Two of these carry the push of an air cylinder into the lifting arm of a small robot, one on each side.

Take pin A on the arm as the datum:
- Pin A and pin B are 8 mm apart. Both are snap pins for 4.9 mm holes, with collars 5.5 across.
- The cylinder's cross axle, 4.7 across, lies 16 mm from A, square to the line A–B. It must turn a few degrees in this part.
- The part sits beside the arm in a layer 8 mm thick.
- Cylinder force 26.5 N, shared by the two; its line stays within 17° of the line from A to the axle.
- The part must not rock on the arm.
- Pupils reuse it elsewhere, so a spare place for a keyed cross axle is welcome.
- 2 a year.

The horn is a small L-shaped beam, 7.4 mm wide and 7.8 thick, printed in tough resin. It lies flat on the printer, so its holes stand upright and come out round.

Two pins 8 mm apart stop it from turning on the arm. Rocking then depends on how well the holes line up, so this pair is reamed to 4.9 together with the arm's.

Each horn takes 13.3 N. At 17° the sideways part is 3.9 N, and 16 mm from pin A it bends the horn by 62 N mm. The section through a hole has about 46 mm³, so bending gives 1.3 MPa. The pull along the horn adds 0.7, which makes about 2 MPa.

The cylinder's axle runs in a round 4.9 hole, where it can turn. The long leg goes one hole further, to a cross hole for other builds.

The part in CadQuery (millimetres):

```python
"""Lift horn. The origin is the middle of the spare cross hole; pin A is at (24, 0), pin B at (24, 8) and the cylinder's axle at (8, 0)."""

from math import radians, sqrt, tan
import cadquery as cq

PITCH = 8.0
PLAY = 0.1  # off each of the two flat faces
HOLE_D = 4.9
CBORE_D, CBORE_H, LEAD_IN = 6.1, 0.9, 0.2  # for the collar and the barbs of a stock pin
WIDE = PITCH - 2 * PLAY  # one module
ARM_W = 7.4
AXLE_D, AXLE_RIB = 4.7, 1.84
CROSS_GRIP, CROSS_TAPER = 0.08, 0.5  # a cross hole is this much under its axle at its waist, and opens toward both mouths by so many degrees


def cross(span, rib, z):
    """The outline of a cross with rounded tips, at height z."""
    s, h = span / 2, rib / 2
    t = sqrt(s**2 - h**2)
    return (
        cq.Workplane("XY", origin=(0, 0, z))
        .moveTo(t, -h)
        .threePointArc((s, 0), (t, h))
        .lineTo(h, h)
        .lineTo(h, t)
        .threePointArc((0, s), (-h, t))
        .lineTo(-h, h)
        .lineTo(-t, h)
        .threePointArc((-s, 0), (-t, -h))
        .lineTo(-h, -h)
        .lineTo(-h, -t)
        .threePointArc((0, -s), (h, -t))
        .lineTo(h, -h)
        .close()
        .val()
    )


def cross_hole(depth=PITCH / 2):
    """A cross hole along z: tight at z = 0, opening to its mouths at z = -depth and depth."""
    ease = 2 * depth * tan(radians(CROSS_TAPER)) - CROSS_GRIP
    sections = [
        cross(AXLE_D + ease, AXLE_RIB + ease, -depth),
        cross(AXLE_D - CROSS_GRIP, AXLE_RIB - CROSS_GRIP, 0),
        cross(AXLE_D + ease, AXLE_RIB + ease, depth),
    ]
    return cq.Workplane(obj=cq.Solid.makeLoft(sections, True))


def hole_mouth():
    """(radius, depth) from a face into a pin hole: a counterbore and a lead-in."""
    return [(0, -PLAY), (CBORE_D / 2, -PLAY), (CBORE_D / 2, CBORE_H), (HOLE_D / 2 + LEAD_IN / 2, CBORE_H), (HOLE_D / 2, CBORE_H + LEAD_IN)]


def pin_hole(length=WIDE):
    """A pin hole along z, with a counterbore at each end."""
    half = [(r, length / 2 - depth) for r, depth in hole_mouth()]
    return (
        cq.Workplane("XZ")
        .polyline([(r, -z) for r, z in half] + half[::-1])
        .close()
        .revolve(360, (0, 0, 0), (0, 1, 0))
    )


def dimples():
    """The hollows between two neighbouring holes, one in each flat face."""
    y = 2.5
    x = PITCH / 2 - sqrt((ARM_W / 2) ** 2 - y**2)
    waist = (PITCH - ARM_W) / 2
    return (
        cq.Workplane("XY", origin=(0, 0, -WIDE / 2))
        .moveTo(-x, -y)
        .lineTo(x, -y)
        .threePointArc((waist, 0), (x, y))
        .lineTo(-x, y)
        .threePointArc((-waist, 0), (-x, -y))
        .close()
        .extrude(CBORE_H)
        .mirror("XY", union=True)
    )


holes = [(PITCH, 0), (2 * PITCH, 0), (3 * PITCH, 0), (3 * PITCH, PITCH)]
gaps = [(0.5 * PITCH, 0, 0), (1.5 * PITCH, 0, 0), (2.5 * PITCH, 0, 0), (3 * PITCH, 0.5 * PITCH, 90)]  # x, y, angle

long_leg = (
    cq.Workplane("XY", origin=(1.5 * PITCH, 0, -WIDE / 2))
    .slot2D(3 * PITCH + ARM_W, ARM_W)
    .extrude(WIDE)
)
short_leg = (
    cq.Workplane("XY", origin=(3 * PITCH, PITCH / 2, -WIDE / 2))
    .slot2D(PITCH + ARM_W, ARM_W, 90)
    .extrude(WIDE)
)
piece = long_leg.union(short_leg)

for x, y in holes:
    piece = piece.cut(pin_hole().translate((x, y, 0)))
piece = piece.cut(cross_hole())
for x, y, angle in gaps:
    piece = piece.cut(dimples().rotate((0, 0, 0), (0, 0, 1), angle).translate((x, y, 0)))

result = piece
```
